- The link between shoulder and elbow of a six-axis welding arm.
- Datum: the shoulder axis, in the plane of the two reducer outputs, which face the same way.
- Shoulder output: 140 mm register, eight M12 on a 110 circle, 8 mm clocking pin at radius 55.
- Elbow output: 560 away, parallel; 100 mm register, six M10 on a 70 circle, pin at radius 35.
- Screws go in from the side away from the reducers. The outputs must take no press force.
- Each output has an open 32 mm bore, and the link must shut its grease in.
- The shoulder and elbow housings lie 18 and 14 behind the output plane. The reducers' fixed noses, 160 and 118 across, lie only 8 behind it, and a lifting boss on the shoulder, which the link swings past, 9.
- Each housing has a slot for a 6 mm zeroing key, 102 in front of the shoulder's axis and 81 behind the elbow's.
- A 42.5 mm cable conduit must pass along the link from joint to joint, with a 14 mm welding lead beside it. The link's own earth lead ends under an M5 screw.
- Peak torque 1,500 N m at the shoulder, 600 at the elbow; stiffness matters most.
- Make 120 a year.

Stiffness at modest mass points to a closed box, and the conduit wants a hollow one. A sand casting in ductile iron gives both, and 120 a year pays for patterns but not for dies.

The link is 80 deep and tapers from 144 to 120 wide, with walls of 5.5 mm or more. At mid-length the shoulder's peak torque gives less than 1,500,000 / 76,000 = 20 MPa, so the size is there for stiffness.

An open window at each end lets the screws in and the conduit through. Between the windows the box stays closed. Behind the outputs the webs are 18 mm at the M12 seats and 28 at the M10 seats. They also shut in the reducers' grease, so the two M8 drains in each must be plugged with sealed set screws, and the output faces need anaerobic sealant, or grease creeps out through the screw holes.

Each register is machined 6 deep, which leaves 2 to the reducers' noses. Between the hubs the link's face lies 4 behind the output plane, and passes the lifting boss with 5 to spare. The clocking pins have 13 deep holes, so they can be pressed into the bare casting on an anvil and merely slip into the outputs. Slots at both hubs take a key for zeroing.

The model, in build123d:

```python
"""Lower arm. X points forward, Y along the shoulder's axis and Z up to the elbow; the output plane is y = -110. J2 is the shoulder, J3 the elbow."""

import math
from collections import namedtuple
from functools import cache
from build123d import *

PITCH = {3: 0.5, 4: 0.7, 5: 0.8, 6: 1, 8: 1.25, 10: 1.5, 12: 1.75, 16: 2, 20: 1.5, 22: 1.5, 24: 3}  # M20 and M22 are fine threads
TAP_DRILL = {3: 2.5, 4: 3.3, 5: 4.2, 6: 5, 8: 6.8, 10: 8.5, 12: 10.2, 16: 14, 20: 18.5, 22: 20.5, 24: 21}
CLEAR = {3: 3.4, 4: 4.5, 5: 5.5, 6: 6.6, 8: 9, 10: 11, 12: 13.5, 16: 17.5}
CAP_HEAD = {3: 5.5, 4: 7, 5: 8.5, 6: 10, 8: 13, 10: 16, 12: 18, 16: 24}  # ISO 4762
LEAD = 0.5  # lead-in chamfer on seats and spigots
DOWEL_FIT = 0.02  # a hole is this much under a dowel that is pressed in, and over one that slips in
DRAFT = 1.5
STOCK = 3  # machining stock on castings
DRILL_POINT = 140
MIDDLE = [(0, 0)]
FROM_FLOOR = (Align.CENTER, Align.CENTER, Align.MIN)


def ring(d, count, first=0):
    """Points on a bolt circle."""
    return [(d / 2 * math.cos(a), d / 2 * math.sin(a)) for k in range(count) for a in [math.radians(first + 360 * k / count)]]


def corners(w, h, x=0, y=0):
    return [(x + i * w / 2, y + j * h / 2) for i, j in ((-1, -1), (1, -1), (1, 1), (-1, 1))]


def top(z, x=0, y=0):
    return Plane((x, y, z), (1, 0, 0), (0, 0, 1))


def near(y, x=0, z=0):
    """A face that looks toward -Y; its own x and y are X and Z."""
    return Plane((x, y, z), (1, 0, 0), (0, -1, 0))


def far(y, x=0, z=0):
    """A face that looks toward +Y; its own x and y are X and -Z."""
    return Plane((x, y, z), (1, 0, 0), (0, 1, 0))


Cut = namedtuple("Cut", "kind on at size depth above core lead", defaults=(0, 0, 0))


def faced(on, size, above=2 * STOCK, at=MIDDLE, core=0):
    return Cut("mill", on, at, size, 0, above, core)


def pocket(on, size, depth, at=MIDDLE, core=0):
    return Cut("mill", on, at, size, depth, 0, core)


def seat(on, d, depth, at=MIDDLE, core=0):
    return Cut("seat", on, at, d, depth, 0, core, LEAD)


def drilled(on, at, d, depth):
    return Cut("drill", on, at, d, depth)


def doweled(on, at, d, depth):
    return Cut("blind ream", on, at, d, depth, lead=0.3)


def zero_slot(on, x, depth):
    """A 6 mm key goes into the slots of two links when their axis is at zero."""
    return pocket(on, (24, 6, 2.9), depth, [(x, 0)])


def tapped(on, at, m, depth):
    return Cut("tap", on, at, m, depth)


def tapped_through(on, at, m, depth):
    return Cut("tap through", on, at, m, depth)


def drill_depth(cut):
    return cut.depth + 2 * PITCH[cut.size]


def spun(points):
    """A body of revolution about Z from (radius, z) corners."""
    return Solid.revolve(Face(Wire.make_polygon([(r, 0, z) for r, z in points])), 360, Axis.Z)


def cutter(cut):
    if isinstance(cut.size, tuple):
        with BuildSketch(top(-cut.depth)) as outline:
            RectangleRounded(*cut.size)
        return Solid.extrude(outline.sketch.face(), (0, 0, cut.depth + cut.above))
    r = cut.size / 2
    if cut.kind == "tap":
        core, floor = TAP_DRILL[cut.size] / 2, -drill_depth(cut)
        return spun([(0, 0), (r, 0), (r, -cut.depth), (core, -cut.depth), (core, floor), (0, floor - core / math.tan(math.radians(DRILL_POINT / 2)))])
    mouth = [(r + cut.lead, 0), (r, -cut.lead)] if cut.lead else [(r, cut.above)]
    return spun([(0, cut.above), *mouth, (r, -cut.depth), (0, -cut.depth)])


def machine(cuts):
    """Takes these features out of the part that is being built."""
    for cut in cuts:
        tool = cutter(cut)
        with Locations(*[cut.on.location * Pos(x, y) for x, y in cut.at]):
            add(tool, mode=Mode.SUBTRACT)


def rod(on, d, length, at=MIDDLE, mode=Mode.ADD):
    """Cylinders that stand on a face."""
    with Locations(*[on.location * Pos(x, y) for x, y in at]):
        Cylinder(d / 2, length, align=FROM_FLOOR, mode=mode)


def outline(points, holes=()):
    """A flat outline from (x, y) or (x, y, corner radius); holes are (diameter or (length, width, radius), points)."""
    with BuildSketch(mode=Mode.PRIVATE) as flat:
        Polygon(*[p[:2] for p in points], align=None)
        for x, y, r in (p for p in points if len(p) == 3):
            fillet(flat.vertices().sort_by_distance((x, y, 0))[0], r)
        for size, at in holes:
            with Locations(*at):
                RectangleRounded(*size, mode=Mode.SUBTRACT) if isinstance(size, tuple) else Circle(size / 2, mode=Mode.SUBTRACT)
    face = flat.sketch.face()
    return face if face.normal_at().Z > 0 else -face


def panel(w, h, r=0, holes=(), x=0, y=0):
    return outline([(*p, r) if r else p for p in corners(w, h, x, y)], holes)


def disc(d, x=0, y=0):
    return Face(Wire.make_circle(d / 2, top(0, x, y)))


def drafted(flat, on, up, down=0, edge=0, draft=DRAFT):
    """A boss that rises from the parting plane both ways with draft; edge rounds its rims."""
    halves = []
    for way, high in ((1, up), (-1, down)):
        if high:
            half = Solid.extrude_taper(flat, (0, 0, high), draft)
            half = half.fillet(edge, half.faces().sort_by(Axis.Z)[-1].edges()) if edge else half
            halves.append(half if way > 0 else half.mirror(Plane.XY))
    return on * (halves[0].fuse(halves[1]) if len(halves) > 1 else halves[0])


def fused(*bodies):
    with BuildPart(mode=Mode.PRIVATE) as whole:
        for body in bodies:
            add(body)
    return whole.part


def casting(skin, room, cuts):
    with BuildPart() as piece:
        add(skin)
        add(room, mode=Mode.SUBTRACT)
        machine(cuts)
    return piece.part


LOWER_ARM = 560
HUB_Y = -110  # the output faces of J2 and J3
ZERO_SLOTS = (102, -81)  # from J2 and from J3, along X; each runs out at its hub's rim, where the key goes in
Servo = namedtuple("Servo", "side corner flange spigot pcd screw stator brake encoder shaft shaft_length")
SERVO_110 = Servo(110, 146, 12, 95, 130, 8, 120, 160, 190, 19, 40)
SERVO_80 = Servo(80, 104, 8, 70, 90, 5, 90, 125, 150, 19, 40)
Cycloid = namedtuple("Cycloid", "od nose output spigot flange_from flange_to end seat motor_face cup pcd screw out_pcd out_screw out_count servo")
BIG = Cycloid(190, 160, 140, 140, 24, 44, 62, 54, 98, 156, 175, 8, 110, 12, 8, SERVO_110)
SMALL = Cycloid(145, 118, 100, 100, 20, 36, 56, 44, 92, 116, 131, 6, 70, 10, 6, SERVO_80)
PILOT = 6  # depth of an output's pilot recess
OUTPUT_PIN_IN = 12  # the pilot centres an output, and a diamond pin, pressed this deep into the link, clocks it


def output_holes(unit):
    return ring(unit.out_pcd, unit.out_count, 180 / unit.out_count)


def output_dowel(unit):
    return [(unit.out_pcd / 2, 0)]


def output_pin_seat(on, unit):
    return doweled(on, output_dowel(unit), 8 - DOWEL_FIT, OUTPUT_PIN_IN + 1)


ARM_INNER, ARM_OUTER, ARM_WALL = HUB_Y + PILOT, -184, 5.5
ARM_MIDDLE = (ARM_INNER + ARM_OUTER) / 2
ARM_HUBS = ((0, 210, BIG), (LOWER_ARM, 168, SMALL))  # height, diameter, drive
ARM_WIDTHS = (144, 120)
ARM_WINDOWS = ((0, 156, 128, 56, 10), (LOWER_ARM, 104, LOWER_ARM - 120, 36, 15))  # the round end's height and diameter; the tip's height, width and corner radius
ARM_WEBS = (18, 28)  # under the output screws' heads
HUB_RELIEF, HUB_RELIEF_Y, HUB_FLOOR = 50, HUB_Y - 6, HUB_Y - ARM_WEBS[0] - 2
ZERO_PAD = (30, 26)  # fills the hub's rounded rim, so that the zero slot has full flanks
ARM_EARTH = near(HUB_Y - ARM_WEBS[0], 0, 86)
ARM_DRAINS = [(x, z) for z, _, _ in ARM_HUBS for x in (-14, 14)]  # grease drains, shut with M8 x 8 set screws; they also hold the casting on the mill
ARM_HOLES = [tapped_through(near(HUB_FLOOR), ARM_DRAINS, 8, HUB_RELIEF_Y - HUB_FLOOR)]
LOWER_ARM_CUTS = [cut for (z, d, unit), web, slot in zip(ARM_HUBS, ARM_WEBS, ZERO_SLOTS) for cut in (
    faced(far(ARM_INNER, 0, z), d - 20, STOCK + 1, core=HUB_RELIEF - 4), seat(far(ARM_INNER, 0, z), unit.output, PILOT, core=HUB_RELIEF - 4),
    faced(near(HUB_Y - web, 0, z), CAP_HEAD[unit.out_screw] + 4, STOCK, output_holes(unit)),
    drilled(far(HUB_Y, 0, z), output_holes(unit), CLEAR[unit.out_screw], web + 2), output_pin_seat(far(HUB_Y, 0, z), unit),
    zero_slot(far(ARM_INNER, 0, z), slot, 14))] + [faced(ARM_EARTH, (16, 28, 7), STOCK, [(0, -6)]), tapped(ARM_EARTH, MIDDLE, 5, 8)]


def arm_outline(inset):
    with BuildSketch(mode=Mode.PRIVATE) as plan:
        for z, d, _ in ARM_HUBS:
            with Locations((0, z)):
                Circle(d / 2 - inset)
        low, high = [w / 2 - inset for w in ARM_WIDTHS]
        Polygon((-low, 0), (low, 0), (high, LOWER_ARM), (-high, LOWER_ARM), align=None)
        fillet(plan.vertices().filter_by(lambda v: 10 < v.Y < LOWER_ARM - 10), 130 + inset)
    return plan.sketch.face()


def teardrop(z, d, tip_z, tip_w, r):
    """A circle on the Y axis, and its tangents to a blunt tip."""
    toward, x, y = math.copysign(1, tip_z - z), tip_w / 2 - r, abs(tip_z - z) - r
    lean = math.atan2(y, x) - math.acos((d / 2 - r) / math.hypot(x, y))
    corner = (lean + math.pi / 2) / 2
    a, b, c, e = [(toward * (u + radius * math.cos(turn)), z + toward * (v + radius * math.sin(turn))) for u, v, radius, turn in ((0, 0, d / 2, lean), (x, y, r, lean), (x, y, r, corner), (x, y, r, math.pi / 2))]
    a2, b2, c2, e2 = [(-u, v) for u, v in (a, b, c, e)]
    return Face(Wire([Edge.make_line(a, b), Edge.make_three_point_arc(b, c, e), Edge.make_line(e, e2), Edge.make_three_point_arc(e2, c2, b2), Edge.make_line(b2, a2),
                      Edge.make_three_point_arc(a2, (0, z - toward * d / 2), a)]))


@cache
def lower_arm_skin():
    half = ARM_MIDDLE - ARM_OUTER
    reliefs = [drafted(disc(HUB_RELIEF, 0, z), near(ARM_INNER + STOCK), ARM_INNER + STOCK - HUB_RELIEF_Y, edge=3, draft=6) for z, _, _ in ARM_HUBS]
    return casting(fused(drafted(arm_outline(0), near(ARM_MIDDLE), half, half - 2, 10),
                         *[drafted(disc(d - 28, 0, z), near(ARM_MIDDLE), 0, half + STOCK) for z, d, _ in ARM_HUBS],
                         *[drafted(panel(*ZERO_PAD, 4, x=math.copysign(d / 2 + 3 - ZERO_PAD[0] / 2, slot), y=z), near(ARM_MIDDLE), 0, half - 1) for (z, d, _), slot in zip(ARM_HUBS, ZERO_SLOTS)]), reliefs, [])


@cache
def lower_arm_room():
    half = ARM_MIDDLE - ARM_OUTER - ARM_WALL
    shank = outline([(-52, 112, 20), (52, 112, 20), (42, LOWER_ARM - 92, 20), (-42, LOWER_ARM - 92, 20)])
    with BuildPart() as room:
        add(drafted(arm_outline(ARM_WALL), near(ARM_MIDDLE), half, HUB_FLOOR - ARM_MIDDLE, 5))
        add(drafted(shank, near(ARM_MIDDLE), 0, half - 2, 8))
        add([drafted(teardrop(*window), near(ARM_MIDDLE), 70) for window in ARM_WINDOWS])
        rod(near(HUB_Y, 0, LOWER_ARM), 24, ARM_WEBS[1] + 2, output_holes(SMALL), Mode.SUBTRACT)
    return room.part


skin = lower_arm_skin()
room = lower_arm_room()
cuts = ARM_HOLES + LOWER_ARM_CUTS

with BuildPart() as piece:
    add(skin)
    add(room, mode=Mode.SUBTRACT)
    machine(cuts)

result = piece.part
```
